Three separate blades become one propeller on this part, which bolts to the top of a drone's motor. Up from the motor's face, it meets a 12 mm pilot 3.5 mm high and four M3 threads on a 23 mm circle; the blades' roots are nylon, 4.4 mm thick, begin 17 mm from the axis and stand 120° apart, each with two 5 mm holes at radii of 22 and 33 mm, and a plate on top of them is held by M3 screws through the same holes. At 2,750 rpm each blade pulls outward with about 480 N and lifts 14 N, and any error of position shows as vibration in survey photographs. The yearly need is 2,000.

Vibration decides this part. Screws in clearance holes would let the blades shift, so each blade is pressed onto two bosses, and the bosses, the 12 mm bore and all holes are milled in one set-up. The blank is laser-cut from aluminium 7075-T6 plate.

The bosses measure 5.04 mm for holes of 5 mm, so there is no play. They stand 4.2 mm high, 0.2 mm less than the blade, which lets the top plate clamp nylon and not metal. Each takes half the pull: 240 N on 5 x 4.2 mm is 11 MPa in the blade's hole. M3 threads run through them.

Below lies a 3.5 mm plate, a 33 mm disc with three lobes 17 mm wide that end at 37.5 mm. With the lift acting 250 mm out, 14 N bends a lobe with 3.2 N m at the inner thread, about 110 MPa even without help from the top plate. Fillets of 4 mm lead the lobes into the disc.

CAD program (CadQuery, mm):

```python
"""Propeller hub."""

from math import cos, hypot, radians, sin
import cadquery as cq

M3_CLEAR = 3.4
PILOT_D = 12
PROP_PCD = 23
BLADES = 3
HUB_T = 3.5
HUB_D = 33
LOBE_W = 17
LOBE_END = 37.5
BLADE_SCREW_X, BLADE_HOLE = (22, 33), 5
BLADE_PRESS, BOSS_SHORT = 0.04, 0.2  # each blade is pressed onto two tapped bosses, which aim it and take its 480 N of pull; the plate clamps it at 10 MPa
TANG_T = 4.4


def polar(radius, count, start=0):
    return [(radius * cos(radians(a)), radius * sin(radians(a))) for a in (start + 360 * k / count for k in range(count))]


HUB_SCREWS = polar(PROP_PCD / 2, 4, 45)
BLADE_SCREWS = [p for x in BLADE_SCREW_X for p in polar(x, BLADES)]


def star(centre_d, thickness):
    """A disc with a lobe for each blade."""
    lobe = (
        cq.Workplane("XY")
        .center(LOBE_END / 2, 0)
        .rect(LOBE_END, LOBE_W)
        .extrude(thickness)
        .edges("|Z and >X")
        .fillet(5)
    )
    plate = cq.Workplane("XY").circle(centre_d / 2).extrude(thickness)
    for k in range(BLADES):
        plate = plate.union(lobe.rotate((0, 0, 0), (0, 0, 1), 360 * k / BLADES))
    return (
        plate.edges("|Z")
        .filter(lambda e: abs(hypot(e.Center().x, e.Center().y) - centre_d / 2) < 0.01)
        .fillet(4)
    )


hub = (
    star(HUB_D, HUB_T)
    .pushPoints([(0, 0)])
    .circle(PILOT_D / 2)
    .cutThruAll()
    .pushPoints(HUB_SCREWS)
    .circle(M3_CLEAR / 2)
    .cutThruAll()
    .pushPoints(BLADE_SCREWS)
    .circle((BLADE_HOLE + BLADE_PRESS) / 2)
    .extrude(HUB_T + TANG_T - BOSS_SHORT)
    .edges(">Z")
    .chamfer(0.3)
    .pushPoints(BLADE_SCREWS)
    .circle(1.5)  # M3
    .cutThruAll()
)

result = hub
```
